A depth camera looks out of a slot low in a robot's chest, and needs something to hang from. Distances run forward from the waist axis, heights from the slot's centre. The camera is 92 × 21 × 17 mm, weighs 65 g and has two M3 threads in its back at ±30 mm; its front must lie 68 to 78 mm forward. A tray's rear face, 70 mm forward, offers two M3 threads at ±30 mm, 83 mm up. Behind all this the torso turns round a fixed waist housing, of 50.5 mm radius up to +30 mm and 58 mm radius above. The chest's skin is 83 mm forward. The robot drives over joints in the floor, so the view must not shake loose. 200 a year.

With its back in the tray's plane, the camera's 17 mm would end 87 mm forward, through the skin. It has to sit further back, but the wide part of the waist housing is in the way higher up. So the hanger comes straight down from the tray, passes the 58 mm radius with 10 mm to spare, and steps back 15.5 mm just below it.

That is a strip with two opposite bends: 2 mm 5052-H32, laser cut and folded, with an inner radius of one thickness. This alloy bends without cracking. The step lies 22 mm above the slot's centre, clear of the camera's top and 6 mm under the housing's wide part.

The camera's back is then 54.5 mm forward and its front 71.5 mm. Behind the sheet 2 mm remain to the housing. The strip is 80 mm wide, so both screw pairs at ±30 mm have 10 mm to the edge.

The part in build123d (millimetres):

```python
"""Camera hanger. The waist axis is x = y = 0 and forward is -y; z runs up from the floor, with the slot's centre at 1020."""

import math
from build123d import *

CLEAR = {2: 2.4, 2.5: 2.9, 3: 3.4, 4: 4.5, 5: 5.5, 6: 6.6, 8: 9, 10: 11}
CHEST_SLOT_Z = 1020
SIDE_Y = 70
AXES = {"x": Vector(1, 0, 0), "y": Vector(0, 1, 0), "z": Vector(0, 0, 1)}


def way(name):
    return AXES[name[1]] * (1 if name[0] == "+" else -1)


def seat(origin, z, x):
    return Location(Plane(origin, x_dir=way(x), z_dir=way(z)))


def on(face, level, points):
    """Places on a face that looks along +x, -y and so on. Points are (y, z), (x, z) or (x, y); each place's z leaves the face."""
    k = "xyz".index(face[1])
    return [seat((*p[:k], level, *p[k:2]), face, "+y" if k == 0 else "+x") for p in points]


def both(size):
    return (-size, size)


def peg(place, d, depth, start=0.0, draft=0.0):
    """A round that runs from start to depth below a place."""
    plane = Plane(place * Pos(0, 0, -start) * Rot(180, 0, 0))
    if draft:
        return Solid.make_cone(d / 2, d / 2 + (depth - start) * math.tan(math.radians(draft)), depth - start, plane)
    return Solid.make_cylinder(d / 2, depth - start, plane)


def drill(places, d, depth, start=0.0):
    add([peg(p, d, depth, start) for p in places], mode=Mode.SUBTRACT)


def outline(corners):
    """A flat face through corners (u, v) or (u, v, radius)."""
    points, stops, edges = [Vector(*c[:2]) for c in corners], [], []
    for k, (corner, p) in enumerate(zip(corners, points)):
        a, b = (points[k - 1] - p).normalized(), (points[(k + 1) % len(points)] - p).normalized()
        r, half = corner[2] if len(corner) > 2 else 0, math.acos(max(-1, min(1, a.dot(b)))) / 2
        stops.append((p + a * r / math.tan(half), p + (a + b).normalized() * (r / math.sin(half) - r), p + b * r / math.tan(half)) if r else (p, p, p))
    for before, (first, middle, last) in zip(stops[-1:] + stops, stops):
        if (first - before[2]).length > 1e-6:
            edges.append(Edge.make_line(before[2], first))
        if first is not last:
            edges.append(Edge.make_three_point_arc(first, middle, last))
    face = Face(Wire(edges))
    return face if face.normal_at().Z > 0 else -face


def across(axis, level):
    """The sketch plane square to an axis."""
    return {"x": Plane.YZ.offset(level), "y": Plane.XZ.offset(-level), "z": Plane.XY.offset(level)}[axis]


def plate(face, axis, a, b):
    """Extrudes a face between two levels, in the piece that is being built."""
    extrude(across(axis, a) * face, amount=b - a, dir=AXES[axis])


def bent(points, thick):
    """The section of a bent sheet from the corners of one of its faces, the sheet lying to their left; the inner radius is one thickness."""
    ps = [Vector(*p) for p in points]
    lefts = [Vector(-(b - a).Y, (b - a).X).normalized() for a, b in zip(ps, ps[1:])]
    turns = [0, *((b - a).cross(c - b).Z for a, b, c in zip(ps, ps[1:], ps[2:])), 0]
    others = [p + (lefts[0] if k == 0 else lefts[-1] if k == len(ps) - 1 else lefts[k - 1] + lefts[k]) * thick for k, p in enumerate(ps)]
    radius = lambda turn: 0 if not turn else 2 * thick if turn > 0 else thick
    return outline([*((p.X, p.Y, radius(t)) for p, t in zip(ps, turns)), *((p.X, p.Y, radius(-t)) for p, t in zip(others[::-1], turns[::-1]))])


CAMERA_FEET = [(x, 1103) for x in both(30)]
HANGER_T, HANGER_HALF, CHEST_CAMERA_Y = 2, 40, -54.5
HANGER_PATH = [(-SIDE_Y, CAMERA_FEET[0][1] + 7), (-SIDE_Y, CHEST_SLOT_Z + 22), (CHEST_CAMERA_Y, CHEST_SLOT_Z + 22), (CHEST_CAMERA_Y, CHEST_SLOT_Z - 9)]
CHEST_CAMERA_SCREWS = both(30)

with BuildPart() as piece:
    plate(bent(HANGER_PATH, HANGER_T), "x", -HANGER_HALF, HANGER_HALF)
    drill(on("-y", -SIDE_Y, CAMERA_FEET), CLEAR[3], HANGER_T)
    drill(on("-y", CHEST_CAMERA_Y, [(x, CHEST_SLOT_Z) for x in CHEST_CAMERA_SCREWS]), CLEAR[3], HANGER_T)

result = piece.part
```
